200 a year are needed of an upright side plate for a drone's camera yoke. Two of them hang from a crosspiece and hold a folded bridge between them, which carries the roll motor and the camera.

Datum: the pan axis at the height of the roll axis, x forward and z up. The crosspiece's underside is at z = 75 mm and is 74 mm long. M2.5 screws come down through it at x = ±30, on a line 2.5 mm inside the side plate's outer face. The bridge's end lies flat against the inner face, 28 mm high about z = 0 and reaching forward to x = 2. It has M3 threads at x = -5, z = ±8.

Each side bears about 22 N in a hard landing. The inner faces must stay 114 mm apart, and the pair 124 mm over all. It hangs outside, in rain and in sight.

The screws from above enter the plate's edge, and this settles its thickness. At 5 mm, an M2.5 thread on the centre line keeps 1.25 mm of metal on either side. I laser cut the plate from 6061-T6, then drill and tap the edge 8 mm deep in a jig. Paint protects it outdoors.

At the top it is 74 mm long, the full length of the crosspiece, which spreads the screws and keeps the yoke from rocking fore and aft. Below, it narrows toward a boss of 15 mm radius round the datum. The boss backs the 28 mm high end of the bridge, and two 3.4 mm holes pass the M3 screws.

The middle passes the whole 22 N up to the screws, but even a single strut of 4.6 x 5 mm would bear that pull at about 1 N/mm², so three windows lighten the plate and leave slanting struts. The foot also runs forward to about x = 35.

The model, in OpenSCAD:

```openscad
// Yoke cheek, drawn flat from the brief's datum: x forward, y up (the brief's z), thickness along z.

$fn = 96;
eps = 0.01;

CLEAR_3 = 3.4;  // clearance hole
BALL_H = 12;
BAY_T = 1;
BAY_FLOOR = -71;
STAY_T = 2;
POST_L = 28;
FIXED_Z = BAY_FLOOR - BAY_T - STAY_T - POST_L;  // heights from BAY_FLOOR to ROLL_Z count from the plane of the drone's arms
FLOATING_Z = FIXED_Z + BALL_H;
CAN_H = 20;
HUB_L = 25;
YOKE_TOP = FLOATING_Z - CAN_H - HUB_L;
YOKE = [74, 124];
YOKE_T = 2;
ROLL_Z = -212;
CHEEK_T = 5;
CHEEK_SCREW_X = 30;
CHEEK_TAPPED = 8;
CHEEK_TOP = YOKE_TOP - YOKE_T - ROLL_Z;
CHEEK_OUTLINE = [
    [-YOKE[0] / 2, CHEEK_TOP], [-YOKE[0] / 2, 52], [-11, -6], [0, -14],
    [20, -18], [36, -16], [29, 22], [YOKE[0] / 2, CHEEK_TOP]
];
CHEEK_WINDOWS = [
    [[-31, 63], [-31, 53], [-15, 20], [-9, 42], [-20, 46], [-20, 63]],
    [[1, 69], [1, 46], [-4, 43], [-9, 19], [23, 26], [30, 63], [24, 63], [23, 69]],
    [[17, -12], [29, -10], [23, 19], [15, 15]]
];
CHEEK_BOSS_R = 15;
BRIDGE_SCREWS = [[-5, 8], [-5, -8]];

// Rounds inner and outer corners alike
module rounded(r) {
    offset(r = -r) offset(r = 2 * r) offset(delta = -r) children();
}

module cheek_outline() {
    difference() {
        union() {
            rounded(4) polygon(CHEEK_OUTLINE);
            // the top corners stay sharp
            intersection() {
                polygon(CHEEK_OUTLINE);
                translate([-YOKE[0] / 2, CHEEK_TOP - 10]) square([YOKE[0], 10]);
            }
            circle(CHEEK_BOSS_R);
        }
        for (points = CHEEK_WINDOWS)
            rounded(1.5) polygon(points);
    }
}

module cheek() {
    difference() {
        linear_extrude(CHEEK_T) cheek_outline();
        for (p = BRIDGE_SCREWS)
            translate([p[0], p[1], -eps])
                cylinder(d = CLEAR_3, h = CHEEK_T + 2 * eps);
        for (side = [1, -1])
            translate([side * CHEEK_SCREW_X, CHEEK_TOP + eps, CHEEK_T / 2])
                rotate([90, 0, 0])
                    cylinder(d = 2.5, h = CHEEK_TAPPED + eps);  // M2.5
    }
}

cheek();
```
